- Passes a handset's infrared light to a receiver that faces straight up inside a toy's domed back.
- The light arrives level, or from up to 8 degrees above level, from any side.
- Datum: the receiver's upper face, z up, on the lens's axis.
- The receiver's body is 6.4 x 7.4 mm. Its lens is 4.2 mm across and stands 2.1 mm high.
- The shell has a pocket of 6.6 x 7.6 mm that ends at z 1.0, then a round hole of 6.15 mm to the outside. The skin's top is at z 4.6.
- The part goes in from inside and must not push out through the hole. Glue holds it in the shell, and the receiver to it.
- The product's height limit of 60 mm leaves 1 mm over the skin, up to z 5.6.
- Indoor use, handled by children. The electronics should not show through.
- One per toy, 100,000 a year.

A flat window would pass light from above, but the handset is nearly level with the toy. The part therefore has to turn the beam by about 90 degrees, from every direction.

It stands 1 mm above the skin, so level light enters its rim. A conical pit in the top, 4.6 mm across and 2.0 mm deep, has flanks at about 44 degrees. Level light meets them at 46 degrees from square, beyond polycarbonate's limit of about 39, so it reflects fully down to the lens with no coating.

The top is at z 5.6, right at the height limit. A top at z 5.9, with a pit of the same slope, would make the toy 60.3 mm high, 0.3 mm over the limit. It would gain hardly any level light, as what enters above about z 5.4 falls beside the lens.

Smoked polycarbonate passes infrared and hides the inside. It is moulded in a polished cavity, because the cone works only if it is smooth. The 1 mm flange matches the receiver's 6.4 x 7.4 mm outline and stops against the pocket's end. A tapered recess 2.2 mm deep takes the lens and centres the receiver under the cone.

The part in build123d (millimetres):

```python
"""Window. Tinted light guide over the infrared receiver. A level beam enters its rim, and the polished cone mirrors it down onto the lens.
Here z counts from the ground: the receiver's upper face, the brief's z 0, is at 54.4."""

import math
from build123d import *

DRAFT = 0.7
WINDOW_D = 6
WINDOW_TOP = 60  # the toy's height limit
RECEIVER = (6.4, 7.4, 3)
RECEIVER_TOP = 54.4
LENS_R = 2.1
WINDOW_SEAT, WINDOW_PIT = RECEIVER_TOP + 1, (2.3, 2)  # radius and depth of the cone that mirrors a level beam down


def lean(height, angle=DRAFT):
    return abs(height) * math.tan(math.radians(angle))


def post(x, y, z0, z1, d, angle=DRAFT):
    """A round boss or core pin, d across at z0, that narrows toward z1 (widens, if the angle is negative)."""
    plane = Plane((x, y, z0), z_dir=(0, 0, z1 - z0))
    return Solid.make_cone(d / 2, d / 2 - lean(z1 - z0, angle), abs(z1 - z0), plane) if angle else Solid.make_cylinder(d / 2, abs(z1 - z0), plane)


r, (pit, deep) = WINDOW_D / 2, WINDOW_PIT
with BuildPart() as window:
    with BuildSketch(Plane.XY.offset(RECEIVER_TOP)):
        RectangleRounded(*RECEIVER[:2], 0.6)
    extrude(amount=WINDOW_SEAT - RECEIVER_TOP)
    with BuildSketch(Plane.XZ):
        Polygon((0, WINDOW_SEAT), (r + 0.02, WINDOW_SEAT), (r - 0.03, WINDOW_TOP), (pit, WINDOW_TOP), (0.2, WINDOW_TOP - deep), (0, WINDOW_TOP - deep), align=None)
    revolve(axis=Axis.Z)
    add(post(0, 0, RECEIVER_TOP, RECEIVER_TOP + LENS_R + 0.1, 2 * LENS_R + 0.15, 6), mode=Mode.SUBTRACT)

result = window.part
```
